- Bearing surface between a Ø16 hardened steel ball and the aluminium end of a robot's forearm.
- Datum: the ball's middle. The side facing away from the stud is the cup's.
- Housing: flat-bottomed bore Ø19, 9.5 mm deep from the datum, with a small hole behind for pushing the cup out.
- The ball's far pole is ground flat, 7.7 mm from its middle.
- A spring keeps ball and cup together. In a collision the ball must be able to leave without breaking anything, and go back by hand.
- Works at up to 375 N sideways, swinging up to 42° at two picks a second.
- No oiling over the packs; no play may be felt.
- Yearly need: 3,600, plus spares.

Acetal slides on hard steel without an oil supply and gives a little under a blow. The cup is the piece meant to wear, so it is small and cheap.

The rim stops exactly at the ball's middle. A lip beyond that would grip the ball, and a crash would then tear the cup or bend the forearm. Without one the spring alone holds the joint. Sideways, half the ball's section carries the load: 375 N over 100 mm², 3.75 MPa.

The outside is turned to 19.08 mm for a press fit in the 19 mm bore. Pressing in closes the seat, so I turn the seat to 8.08 mm radius; about half of that 0.08 mm is taken up and 0.04 mm remains. The spring takes up the rest. Turning holds such a seat without a mould's shrinkage.

A flat well, Ø6 and 8.2 mm deep, clears the ball's pole by 0.5 mm and leaves a 1.3 mm floor. The outer corner is bevelled to start the cup straight.

The model, in CadQuery:

```python
"""Ball cup. Opens toward +Z; the ball's middle is its origin. Only the springs keep it on the ball, so in a crash it rides off."""

import math
import cadquery as cq

BALL_D = 16
CUP_D, CUP_DEPTH, CUP_PLAY = 19, 9.5, 0.08  # pressing the cup in takes half of its play
CUP_RIM = 0

CUP_SEAT, CUP_R = BALL_D / 2 + CUP_PLAY, CUP_D / 2 + 0.04
CUP_MOUTH, CUP_WELL = math.sqrt(CUP_SEAT**2 - CUP_RIM**2), (3, -8.2)  # the well clears the ball's pole

cup = (
    cq.Workplane("XZ")
    .moveTo(0, -CUP_DEPTH)
    .lineTo(CUP_R - 0.8, -CUP_DEPTH)
    .lineTo(CUP_R, 1.5 - CUP_DEPTH)
    .lineTo(CUP_R, CUP_RIM)
    .lineTo(CUP_MOUTH, CUP_RIM)
    .threePointArc(
        (CUP_SEAT * math.sqrt(0.5), -CUP_SEAT * math.sqrt(0.5)),
        (CUP_WELL[0], -math.sqrt(CUP_SEAT**2 - CUP_WELL[0] ** 2)),
    )
    .lineTo(*CUP_WELL)
    .lineTo(0, CUP_WELL[1])
    .close()
    .revolve(360, (0, 0, 0), (0, 1, 0))
)

result = cup
```
